- Holds a position sensor and its idler gear under the deck of a winch servo.
- Datum: the face the potentiometer bears on, z 0, on its shaft's axis.
- Potentiometer, below: 11 × 11 × 4.5 mm, boss 6 × 1.4 mm, solder lugs on the −y side at z −3.9. It must go in by hand without tools.
- Its wheel: 8.5 mm across, z 2.7 to 4.1, on a 4.8 mm hub from z 1.6.
- Idler: on a 2 mm pin at y −6.3, pin foot at z 0.6, gear from z 2.5; 9.4 mm across at z 4.7 to 6.1. The pin's head fits a 2.02 mm socket in the deck, which locates the carrier: the screws pass through 2.1 mm holes.
- Deck underside at z 8.5. Two 1.7 mm screws come down through it at x ±6.2, y −2.8, with tips at z 2.6.
- Case room 17.4 mm wide.
- Friction loads only.
- 10,000 a year.

Clipping the potentiometer in calls for a springy plastic, so the carrier is moulded in acetal. Two hooks reach down its sides, about 0.9 mm thick and 4.55 mm long to the catch, and overlap its edge by 0.35 mm. Snapping in strains them by about 1.5 × 0.9 × 0.35 / 4.55² = 2.3%. Two stops hold the other sides and end above the lugs.

Windows in the plate let mould steel reach the barbs from above, so no slide is needed.

The plate is 1.2 mm thick. A 6.02 mm hole centres the potentiometer's boss, and a boss with a 1.98 mm socket takes the idler pin 1.9 mm deep and grips it over 1.4 mm, between the socket's lead-in and the pin's own chamfer. Both gear positions therefore come from one piece.

Two 3.6 mm posts rise to the deck between the gears and the walls. Their pilots are 6.7 mm deep and end below the screw tips.

The part in CadQuery (millimetres):

```python
"""Feedback carrier. Its origin lies on the axis that the potentiometer's shaft shares with the winch's output, in the face that the potentiometer bears on"""

import math
import cadquery as cq

WIDTH = 20
DRAFT = 0.5
OUTPUT_Y = 10.2
# module, count, shift, backlash
FEEDBACK_PINION, IDLER_WHEEL = (0.3, 12, 0.4, 0.02), (0.3, 30, -0.4, 0.03)


def centres(pinion, wheel):
    module, count = pinion[:2]
    return module * (count + wheel[1]) / 2


IDLER_Y = OUTPUT_Y - centres(FEEDBACK_PINION, IDLER_WHEEL)
PIN_TIGHT = 1.98
PIN_BOSS = 3.6
LEAD_IN = 0.3
DECK_BOTTOM = -3.8
CARRIER_AT, CARRIER_THICK, CARRIER_FLATS = -12.3, 1.2, 14.8
POST_X, POST_Y, POST_D = 6.2, -2.8, 3.6
POST_PILOT = 1.35
POST_PILOT_DEPTH = 6.7
IDLER_AT = -9.8
IDLER_PIN_AT = -11.7
POT_SIDE = 11
POT_HEIGHT = 4.5
POT_BOSS_D = 6
POT_BOSS_PLAY = 0.02
POT_STOP = 7.5
HOOK_Y, HOOK_WIDTH, HOOK_THICK, HOOK_BARB, HOOK_TIP, HOOK_TAPER = 1.1, 3, 0.9, 0.4, 1.1, 3


def tan(degrees):
    return math.tan(math.radians(degrees))


def pegs(points, d, root, tip):
    """Round bosses, or the holes that core pins leave: d across at the tip, wider toward the root."""
    length = abs(tip - root)
    peg = cq.Solid.makeCone(d / 2 + length * tan(DRAFT), d / 2, length, cq.Vector(0, 0, root), cq.Vector(0, 0, tip - root))
    return cq.Workplane("XY").pushPoints(points).eachpoint(lambda loc: peg.moved(loc))


def hook_span(height):
    """The hook's width at a height in the carrier; it narrows toward its tip."""
    return HOOK_WIDTH + 2 * height * tan(HOOK_TAPER)


def hook_piece(profile):
    """A side profile (x, z) at both hooks, cut to their tapering width."""
    low, high = -POT_HEIGHT - 2 * HOOK_TIP, 2 * CARRIER_THICK
    width = (
        cq.Workplane("YZ", origin=(0, HOOK_Y, 0))
        .polyline([(-hook_span(low) / 2, low), (hook_span(low) / 2, low), (hook_span(high) / 2, high), (-hook_span(high) / 2, high)])
        .close()
        .extrude(WIDTH)
    )
    return (
        cq.Workplane("XZ", origin=(0, HOOK_Y, 0))
        .polyline(profile)
        .close()
        .extrude(HOOK_WIDTH, both=True)
        .intersect(width)
        .mirror("YZ", union=True)
    )


def hook_windows():
    """The way of the steel that forms the hooks' barbs."""
    return hook_piece([(face, catch), (face + 0.05, CARRIER_THICK), (face - 1, CARRIER_THICK), (face - HOOK_BARB, catch)])


face, catch = POT_SIDE / 2 + 0.05, -POT_HEIGHT - 0.05
post_top, idler = DECK_BOTTOM - CARRIER_AT, (0, IDLER_Y - OUTPUT_Y)
posts = [(POST_X, POST_Y), (-POST_X, POST_Y)]

pads = cq.Workplane("XY").pushPoints([idler, *posts]).circle(POST_D / 2 + LEAD_IN).extrude(CARRIER_THICK)
stops = (
    cq.Workplane("XY", origin=(0, 0, -2))
    .rarray(1, POT_SIDE + HOOK_THICK, 1, 2)
    .box(POT_STOP, HOOK_THICK, 2, centered=(True, True, False))
)
hooks = hook_piece([(face - HOOK_BARB, catch), (face - HOOK_BARB, catch - 0.3), (face + 0.1, catch - HOOK_TIP), (face + HOOK_THICK - 0.05, catch - HOOK_TIP),
                    (face + HOOK_THICK + 0.05, 0), (face - HOOK_BARB, 0)])

carrier = (
    cq.Workplane("XY")
    .polygon(8, CARRIER_FLATS, circumscribed=True)
    .extrude(CARRIER_THICK)
    .union(pads)
    # the seat of the potentiometer's boss
    .faces("<Z")
    .workplane(origin=(0, 0, 0))
    .cskHole(POT_BOSS_D + POT_BOSS_PLAY, POT_BOSS_D + POT_BOSS_PLAY + 2 * LEAD_IN, 90)
    # the idler's boss and the seat of its pin
    .faces(">Z")
    .workplane(origin=(*idler, 0))
    .circle((PIN_BOSS + LEAD_IN) / 2)
    .extrude(IDLER_AT - CARRIER_AT - CARRIER_THICK)
    .faces(">Z")
    .workplane(origin=(*idler, 0))
    .cskHole(PIN_TIGHT, PIN_TIGHT + 2 * LEAD_IN, 90, depth=IDLER_AT - IDLER_PIN_AT)
    .union(pegs(posts, POST_D, CARRIER_THICK, post_top))
    .cut(pegs(posts, POST_PILOT - 0.05, post_top, post_top - POST_PILOT_DEPTH))
    .union(stops)
    .union(hooks)
    .cut(hook_windows())
)

result = carrier
```
